- Joins the supply hose to an air tool's housing. Air at up to 7 bar passes through, and at least 12 mm² must stay open.
- Datum: the floor of a round recess, 8 mm deep, in the housing's rear; backwards is positive.
- Port in the floor: an O-ring bore of 13.5 mm from 0 to −2.4, then a G1/4 thread to −15. The O-ring is 11 × 1.5.
- Two exhaust holes open in the same floor. Their inner edges are 8.45 mm from the axis and must not be covered.
- An exhaust spigot is screwed in round the bushing afterwards. Its bore is 21 mm from 5 to 22, and 50 mm² must stay open for spent air.
- Hose 8.5 × 12.5 mm, starting at 16, held by a crimped ferrule 15 mm long.
- Tightened to 8 N·m by spanner, before the spigot is on.
- 5,000 a year.

Port, spanner and hose need three different shapes in a row, which suits one turning from hexagon bar. It is 11SMnPb30, zinc-plated.

The thread is 10 mm long. Behind it an 11 mm neck carries the O-ring, squeezed (1.5 − 1.25) / 1.5 = 17%. A 15.8 mm flange seats on the floor, and its 7.9 mm radius leaves the exhaust holes open.

A slim neck then carries the 16 mm hexagon back to 8, level with the housing's rear, where a spanner reaches it. Inside the 21 mm spigot the hexagon leaves 346 − 222 = 124 mm² for spent air.

The hose stem is 18 mm long, with three barbs of 9.4 mm that stretch the 8.5 mm hose. The ferrule reaches from 16 to 31, where the last barb begins, so it clamps the hose over the first two. The last barb tapers to 8.1 mm, so the hose starts easily. The 6.5 mm bore gives 33 mm² for the supply.

CAD program (CadQuery, mm):

```python
"""Inlet bushing."""

import math

import cadquery as cq

REAR_DEPTH = 8
INLET_THREAD = 13.16
INLET_NECK = 11
INLET_THREAD_L = 10
HOSE_BORE = 8.5
BARB_D, BARB_ROOT, BARB_BORE, BARB_L, BARBS = 9.4, 8.7, 6.5, 18, 3
INLET_HEX, INLET_HEX_L, INLET_FLANGE_L = 16, 8, 2  # the hexagon stands clear of the housing
NECK_GLAND = 2.2  # width of the undercut that holds an O-ring behind a thread

bottom = -INLET_THREAD_L - NECK_GLAND
hex_top = REAR_DEPTH + INLET_HEX_L
top = hex_top + BARB_L

# Turned outline as (diameter, z)
outline = [
    (BARB_BORE, bottom),
    (INLET_THREAD - 1.8, bottom),
    (INLET_THREAD, bottom + 0.9),
    (INLET_THREAD, -NECK_GLAND),
    (INLET_NECK, -NECK_GLAND),
    (INLET_NECK, 0),
    (INLET_HEX - 0.2, 0),
    (INLET_HEX - 0.2, INLET_FLANGE_L),
    (INLET_NECK, INLET_FLANGE_L),
    (INLET_NECK, REAR_DEPTH),
    (INLET_HEX - 0.2, REAR_DEPTH),
    (INLET_HEX + 3, REAR_DEPTH + 0.9),
    (INLET_HEX + 3, hex_top - 0.9),
    (INLET_HEX - 0.2, hex_top),
    (BARB_ROOT, hex_top),
]
for k in range(BARBS):
    z = top - 4.5 * (BARBS - k) + 1.5
    tip = BARB_ROOT if k < BARBS - 1 else HOSE_BORE - 0.4
    outline += [(BARB_ROOT, z), (BARB_D, z), (tip, z + 3)]
outline.append((BARB_BORE, top))

inlet = (
    cq.Workplane("XZ")
    .polyline([(d / 2, z) for d, z in outline])
    .close()
    .revolve(360, (0, 0), (0, 1))
)

# Hexagon with its corners on X
hex_cut = (
    cq.Workplane("XY", origin=(0, 0, REAR_DEPTH))
    .circle(INLET_HEX)
    .polygon(6, INLET_HEX / math.cos(math.radians(30)))
    .extrude(INLET_HEX_L)
)

result = inlet.cut(hex_cut)
```
